A relay socket hangs on a 35 mm rail by fixed hooks on one side and by this sprung catch on the other. We need 500,000 a year. Measure x from the socket's middle, y from the catch's own centreline, z from the foot's face, in mm.

- Rail edge at x 17.3 when the rail rests against the fixed side; underside of its lip at z 2.1 to 2.6. The catch must snap behind it when the socket is pressed on, and grip the edge without play.
- Guide channel 14.4 wide, roof z 3.6. Side grooves reach y ±8.3, floor z 1.7, from x 17.6 to 31.25, open from below between x 20.9 and 24.3 and beyond 31.25.
- The housing's end wall, fitted later, is at x 33.55 inside and 34.7 outside. Its doorway for the catch is 14.4 wide, from the foot's face up to z 3.6. Travel 2.4.
- Fixed lug x 29.5 to 31.1, 6 wide, from z 0.5 up. A coil spring, 2.6 across and 10.5 long when fitted, pushes from its inner face.
- A screwdriver draws the catch out, against 8.2 N.
- Half of a 130 N pull hangs on it.

It must slide dry on glass-filled plastic, so acetal suits, moulded with a straight pull and 3.3 thick.

The nose starts at x 15.8 with a step 1.2 deep at z 2.0, which goes under the lip. Its heel, at x 17.0, meets the rail's edge 0.3 before the catch reaches its own stop, so the spring grips the rail. Below, a 45 degree ramp 1.8 long opens the catch when the socket is pressed on. With 65 N on the nose, the 1.4 thick root sees 65 x 1.2 x 6 / (14 x 1.4²) = 17 MPa.

Four tabs, 3 long and 1 wide, run in the grooves. They pass the gaps 3.3 outward of rest, and the end wall then stops them at 2.4, so they cannot come out again.

A window fits over the lug, and its outer edge is the rest stop. Beside it lies the spring's trough, with a 1.6 slit through which a blade can hold the spring short. The head outside has a blind eye, 2 deep, for the screwdriver.

The part in build123d (millimetres):

```python
"""Slider. Its origin lies on the floor, at the housing's end."""

from math import radians, tan
from build123d import *

DRAFT = 0.5  # moulded sizes hold at the parting line
WALL = 1.15
PLAY = 0.1
RUN = 0.2  # running clearance
LAND = 0.5  # least step or overlap
END_X = 34.7
CORNER_R = 0.3
RAIL_X, RAIL_Z, LIP_SLOT = 17.7, 3.6, 1.6
CATCH_Z = RAIL_Z - LIP_SLOT
SLIDER_W = 14
SLIDER_T = 3.3
TRAVEL = 2.4
NOSE_X, NOSE_L = 15.8, 1.2  # the rail's edge holds the slider 0.3 off its stop, so the spring grips the rail
RAMP_L, RAMP_ANGLE = 1.8, 45
GRIP = [(RUN, 8), (2.7, 8), (2.7, 5.9), (4.6, 2.6)]  # half the head, from the housing's end
EYE = [(1.1, 3.8), (2.2, 3.4), (2.4, 2), (3.5, 1.1)]
GRIP_R, EYE_R, EYE_DEPTH = 0.9, 0.4, 2
TAB_L, TAB_W, TAB_Z = 3, 1, 1.9
TAB_X = (RAIL_X + PLAY, END_X - WALL - TRAVEL - TAB_L)  # the outer tabs end the travel on the housing's wall
FITTING = TAB_L + 0.3  # before the housing is on, the tabs pass the guide's gaps so far outward
LUG_X, LUG_L, LUG_W = 29.5, 1.6, 6
SPRING_D = 2.6
SPRING_L = 10.5
SPRING_Z, SPRING_SLIT = 2.1, 1.6


def around(x, y, length, width):
    """The span (x0, x1, y0, y1) of a rectangle about a point."""
    return x - length / 2, x + length / 2, y - width / 2, y + width / 2


def blocks(spans, z0, z1, mode=Mode.ADD, taper=DRAFT):
    """Sketches rectangles at z0 and extrudes them to z1, narrowing by the draft."""
    plane = Plane.XY.offset(z0)
    with BuildPart(mode=Mode.PRIVATE) as feature:
        for x0, x1, y0, y1 in spans:
            with BuildSketch(plane), Locations(((x0 + x1) / 2, (y0 + y1) / 2)):
                Rectangle(abs(x1 - x0), abs(y1 - y0))
        extrude(amount=abs(z1 - z0), taper=taper)
        if z1 < z0:
            mirror(about=plane, mode=Mode.REPLACE)
    add(feature.part, mode=mode)


def symmetric(half):
    Polygon(*[(x, -y) for x, y in half], *reversed(half), align=None)


top, nose, lug = SLIDER_T, NOSE_X - END_X, LUG_X - END_X
with BuildPart() as part:
    # Bar, and the head with its screwdriver eye
    with BuildSketch() as plan:
        symmetric([(nose, SLIDER_W / 2), (RUN, SLIDER_W / 2), *GRIP])
        fillet([v for v in plan.vertices() if v.X > LAND], GRIP_R)
    extrude(amount=SLIDER_T)
    with BuildSketch(Plane.XY.offset(top)) as eye:
        symmetric(EYE)
        fillet(eye.vertices(), EYE_R)
    extrude(amount=-EYE_DEPTH, mode=Mode.SUBTRACT)
    fillet([e for e in part.edges().filter_by(Plane.XY) if e.center().X > LAND], CORNER_R)
    # Nose: a step for the rail's lip above, a lead-in ramp below
    blocks([(nose, nose + NOSE_L, -SLIDER_W, SLIDER_W)], CATCH_Z, top, Mode.SUBTRACT, 0)
    with BuildSketch(Plane.XZ), Locations((nose, 0)):
        Polygon((0, 0), (RAMP_L, 0), (0, RAMP_L * tan(radians(RAMP_ANGLE))), align=None)
    extrude(amount=SLIDER_W, both=True, mode=Mode.SUBTRACT)
    blocks([around(x + TAB_L / 2 - END_X, 0, TAB_L, SLIDER_W + 2 * TAB_W) for x in TAB_X], TAB_Z, top, taper=0)
    # Window, whose outer edge rests on the lug, and the spring's trough
    blocks([(lug - FITTING - RUN, lug + LUG_L, -LUG_W / 2 - RUN, LUG_W / 2 + RUN),
            around(lug - SPRING_L / 2, 0, SPRING_L, SPRING_SLIT)], 0, top, Mode.SUBTRACT, 0)
    with BuildSketch(Plane.YZ.offset(lug - SPRING_L)):
        SlotCenterPoint((0, top), (0, SPRING_Z + PLAY), SPRING_D + RUN + PLAY)
    extrude(amount=SPRING_L, mode=Mode.SUBTRACT)

result = part.part
```
